- Reinforces an 8 mm aluminium chassis plate where a track's front idler axle bolts on, and leads the load towards a cross tube. The robot works in fresh water.
- Datum: idler axis on the plate's outer face; (rearward, up) in mm.
- Axle: flange 70 diameter, pilot 20 diameter and 7 long, four M8 on a 52 circle at 45°.
- Cross tube: 30 mm square, welded to the plate's other face, centred at (7, 54).
- The plate's front edge is an arc of radius 78 about (0, 2); from it the top edge rises rearward at 12°.
- Load: 3.6 kN along the track when it jams, acting 81 mm out from the plate.
- The belt's edge runs 16 mm out from the plate; the axle flange, 7 mm thick, must fit in there too.
- Yearly need: 60.

The jammed track bends the axle's seat with 3.6 kN × 73 mm = 263 N m at the doubler's face. An 8 mm plate alone would have to carry that between the axle and the tube, so this piece doubles it to 16 mm along exactly that path.

It is laser cut from 8 mm 5052-H32, the same alloy family as a weldable chassis wants. Eight millimetres holds the whole 7 mm pilot in a reamed 20 mm seat and, with the 7 mm flange, leaves 1 mm to the belt.

The outline is a teardrop. Its large end has a 45 mm radius, 10 mm more than the axle's flange. The small end, 21 mm in radius, covers the square tube almost to its corners, which lie 21.2 mm from its centre. It still stops about 8 mm inside the plate's edge, where the weld needs a landing. Four 9 mm holes pass the M8 screws.

The part in build123d (millimetres):

```python
"""Doubler."""

import math
from build123d import *

CLEAR = {3: 3.4, 4: 4.5, 5: 5.5, 6: 6.6, 8: 9, 10: 11, 12: 13.5}  # ISO 273 clearance holes
BELT_THICK = 12
CLEAT_H = 29
CLEAT_SEAT = 4
WHEEL_R = 83.6
AXLE_Z = WHEEL_R + BELT_THICK + CLEAT_H - CLEAT_SEAT
IDLER_X = -297
AXLE_PILOT = (20, 7)
IDLER_BOLTS = (4, 52)
DOUBLER_R, DOUBLER_TIP_R, DOUBLER_THICK = 45, 21, 8
CROSS_TUBES = [(-290, 175), (365, 175)]


def sin(a):
    return math.sin(math.radians(a))


def cos(a):
    return math.cos(math.radians(a))


def polar(r, a):
    return Vector(r * cos(a), r * sin(a))


def ring(bolts, z, start=0):
    """Places on a bolt circle."""
    return [Pos(0, 0, z) * Pos(polar(bolts[1] / 2, start + k * 360 / bolts[0])) for k in range(bolts[0])]


IDLER_HOLES = [place.position for place in ring(IDLER_BOLTS, 0, 45)]

tip = Vector(CROSS_TUBES[0]) - Vector(IDLER_X, AXLE_Z)
way, flank = math.degrees(math.atan2(tip.Y, tip.X)), math.degrees(math.acos((DOUBLER_R - DOUBLER_TIP_R) / tip.length))
with BuildPart() as doubler:
    with BuildSketch():
        with BuildLine():
            root = ThreePointArc(*(polar(DOUBLER_R, way + a) for a in (flank, 180, -flank)))
            end = ThreePointArc(*(tip + polar(DOUBLER_TIP_R, way + a) for a in (-flank, 0, flank)))
            Line(root @ 1, end @ 0)
            Line(end @ 1, root @ 0)
        make_face()
        Circle(AXLE_PILOT[0] / 2, mode=Mode.SUBTRACT)
        with Locations(*IDLER_HOLES):
            Circle(CLEAR[8] / 2, mode=Mode.SUBTRACT)
    extrude(amount=DOUBLER_THICK)

result = doubler.part
```
